The slide of a press-die cam unit carries a punch holder on a blank front face of at least 80 × 55 mm; 500 a year. Measure x rearwards from the drive roller's axis and z from the die; the axis is at z = 86 and the face at x = -116. The roller, 62 mm across and 33.6 mm wide at its hub, turns on a 28 mm spindle and pushes with 88 kN, 35° below horizontal. The slide runs 50 mm on bronze in a 120° V with its apex line at z = 20. Hold-down lips, 45 mm apart, lie at z = 43, on feet 62 mm apart. A gas spring, 19 mm across with a 79 mm body and 130 mm long when free, pushes rearwards at z = 38 from a 2 mm high pad on a fixed stop that meets the slide at x = -89. Rear buffers meet it at x = 14. Two return arms, keyed in 12 mm wide pockets, bolt to flanks 64 mm apart.

The 88 kN push splits into 72 kN for the punch and 50 kN into the V. I mill the slide from one C45 block, so no joint lies in that path. The V faces are induction hardened and ground to run on bronze; the rest is blackened.

A 34 mm fork holds the roller between two 15 mm cheeks, bored in line. The key pockets are 4.5 mm deep and leave 10.5 mm of seat: 44,000 / (10.5 × 28) = 150 MPa.

Below sits a keel, 103 mm long, with 60 mm wings under the lips and a 44 mm neck between them. Lead-ins at both ends let it enter the guide. The gas spring lies inside the keel, in a 20 mm bore 82.5 mm deep with a circlip groove, so it adds no length.

The front face is 94 × 64 mm on a 16 mm flange. Inside radii of 8.5 mm suit long cutters, and the top has a thread for a lifting eye.

CAD program (FreeCAD, mm):

```python
"""Slider. x = 0 at the roller axis; heights count from the die."""

from math import cos, radians, sin, tan
import FreeCAD as App
import Part
from FreeCAD import Vector

SIDES = (-1, 1)
edge, small_edge = 1, 0.5
stroke = 50
axis_z = 86
base_h = 32
vee_z, vee_angle = 20, 30
face_x, face_w, face_h, face_z = -116, 94, 64, 53
flange_t, body_w, inside_r = 16, 64, 8.5
top_z = face_z + face_h
cheek_r, top_slope = 24, 10
heel_x, heel_slope = 16, 40
fork_x, fork_w = -47, 34
eye_x, eye_d, eye_depth = -68, 14, 32  # thread for a DIN 580 lifting eye
keel_x, keel_z = (-89, 14), 22
neck_w, wing_w, wing_z = 44, 60, 43
wing_lead = 3  # length of the lead-in at each end of a wing
gas_z = 38
gas_free = 130
home_play = 0.5  # between rod and front stop at home; as much of the spring's stroke is in hand when closed
thrust_h = 2
gas_depth = thrust_h + gas_free - stroke + home_play
gas_bore = 20
clip_at = 2
clip_groove_d = 21
clip_groove_w = 1.1
pin_bore = 28
arm_angle = 40
arm_screw_x = 18
key_x = -16.5
key_pitch = 21
key_slot_w, key_t, boss_h = 12, 2.5, 2
key_slot_h = key_t + boss_h


def cheek(side):
    """The slider's flank at the roller axis: x along the arm, z outward."""
    a = radians(arm_angle)
    along = Vector(cos(a), 0, sin(a))
    outward = Vector(0, side, 0)
    return App.Placement(
        Vector(0, side * body_w / 2, axis_z),
        App.Rotation(along, outward.cross(along), outward, "ZXY"),
    )


def both_sides(half):
    """Closes the half of an outline that is symmetric about its second axis."""
    return half + [(-a, b) for a, b in reversed(half)]


def block(x, z, length, width, height):
    """Box ahead of x and above z, centred across the slider."""
    return Part.makeBox(length, width, height, Vector(x, -width / 2, z))


def prism(points, direction):
    """Extrudes the closed outline through the points."""
    return Part.Face(Part.makePolygon(points + points[:1])).extrude(direction)


def upright_edges(shape):
    return [e for e in shape.Edges if abs(e.tangentAt(e.FirstParameter).z) > 0.999]


def slider_plan():
    flange = block(face_x, face_z, flange_t, face_w, face_h)
    flange = flange.makeChamfer(edge, upright_edges(flange))
    body = block(face_x, face_z, cheek_r - face_x, body_w, face_h)
    plan = flange.fuse(body).removeSplitter()
    corners = [
        e
        for e in upright_edges(plan)
        if abs(e.CenterOfMass.x - face_x - flange_t) < 0.1 and abs(e.CenterOfMass.y) < body_w / 2 + 1
    ]
    return plan.makeFillet(inside_r, corners)


def slider_profile():
    """Side view above the keel: the top slopes into a round about the roller axis."""
    slope = radians(top_slope)
    knee_x = (cheek_r - (top_z - axis_z) * cos(slope)) / sin(slope)
    peak = (cheek_r, top_z - (cheek_r - knee_x) * tan(slope))
    chin = (cheek_r, axis_z - cheek_r / 2)
    throat = (heel_x, chin[1] - (cheek_r - heel_x) * tan(radians(heel_slope)))
    outline = [(face_x, face_z), (heel_x, face_z), throat, chin, peak, (knee_x, top_z), (face_x, top_z)]
    profile = prism([Vector(x, -face_w, z) for x, z in outline], Vector(0, 2 * face_w, 0))
    for (x, z), r in ((peak, cheek_r), (chin, inside_r), (throat, inside_r)):
        corner = min(profile.Edges, key=lambda e: e.CenterOfMass.distanceToPoint(Vector(x, 0, z)))
        profile = profile.makeFillet(r, [corner])
    return profile


def slider_keel():
    """The V and the wings, with lead-ins at both ends."""
    rise = tan(radians(vee_angle))
    length = keel_x[1] - keel_x[0]
    section = both_sides([((keel_z - vee_z) / rise, keel_z), (wing_w / 2, vee_z + wing_w / 2 * rise), (wing_w / 2, wing_z)])
    vee = prism([Vector(keel_x[0], y, z) for y, z in section], Vector(length, 0, 0))
    outline = [
        (keel_x[0], keel_z),
        (keel_x[1], keel_z),
        (keel_x[1], wing_z - small_edge),
        (keel_x[1] - wing_lead, wing_z),
        (keel_x[0] + wing_lead, wing_z),
        (keel_x[0], wing_z - small_edge),
    ]
    side_view = prism([Vector(x, -wing_w, z) for x, z in outline], Vector(0, 2 * wing_w, 0))
    neck = block(keel_x[0], gas_z, length, neck_w, face_z - gas_z)
    keel = vee.common(side_view)
    keel = keel.makeChamfer(small_edge, [e for e in keel.Edges if keel_z + 1 < e.CenterOfMass.z < base_h])
    return keel.fuse(neck).removeSplitter()


def is_outer_edge(e):
    """Rim of the top ahead of the fork, and the outlines of both cheeks."""
    c = e.CenterOfMass
    if c.x < fork_x:
        return c.z > top_z - 0.01
    return abs(c.y) > 1 and c.z > face_z + 1


slider = slider_plan().common(slider_profile())
slider = slider.makeChamfer(edge, [e for e in slider.Edges if is_outer_edge(e)])

fork = block(fork_x, face_z, face_w, fork_w, face_h)
fork = fork.makeFillet(inside_r, upright_edges(fork))
slider = slider.cut(fork).fuse(slider_keel()).removeSplitter()

gas_hole = Part.makeCylinder(gas_bore / 2, gas_depth, Vector(keel_x[0], 0, gas_z), Vector(1, 0, 0))
clip_groove = Part.makeCylinder(
    clip_groove_d / 2, clip_groove_w, Vector(keel_x[0] + clip_at, 0, gas_z), Vector(1, 0, 0)
)
eye_hole = Part.makeCylinder(eye_d / 2, eye_depth, Vector(eye_x, 0, top_z), Vector(0, 0, -1))
slider = slider.cut(gas_hole).cut(clip_groove).cut(eye_hole)

# Spindle bore, key pockets and threads for the arms
for x, y, d in (
    (0, 0, pin_bore),
    (arm_screw_x, 0, 6),
    (key_x, -key_pitch / 2, 5),
    (key_x, key_pitch / 2, 5),
):
    start = cheek(-1).multVec(Vector(x, y, 0))
    slider = slider.cut(Part.makeCylinder(d / 2, body_w, start, Vector(0, 1, 0)))

r, a = key_slot_w / 2, key_pitch / 2
slot = Part.Wire([
    Part.LineSegment(Vector(key_x + r, -a, 0), Vector(key_x + r, a, 0)).toShape(),
    Part.Arc(Vector(key_x + r, a, 0), Vector(key_x, a + r, 0), Vector(key_x - r, a, 0)).toShape(),
    Part.LineSegment(Vector(key_x - r, a, 0), Vector(key_x - r, -a, 0)).toShape(),
    Part.Arc(Vector(key_x - r, -a, 0), Vector(key_x, -a - r, 0), Vector(key_x + r, -a, 0)).toShape(),
])
for side in SIDES:
    pocket = Part.Face(slot).extrude(Vector(0, 0, -key_slot_h))
    pocket.Placement = cheek(side)
    slider = slider.cut(pocket)

result = slider
Part.show(result)
```
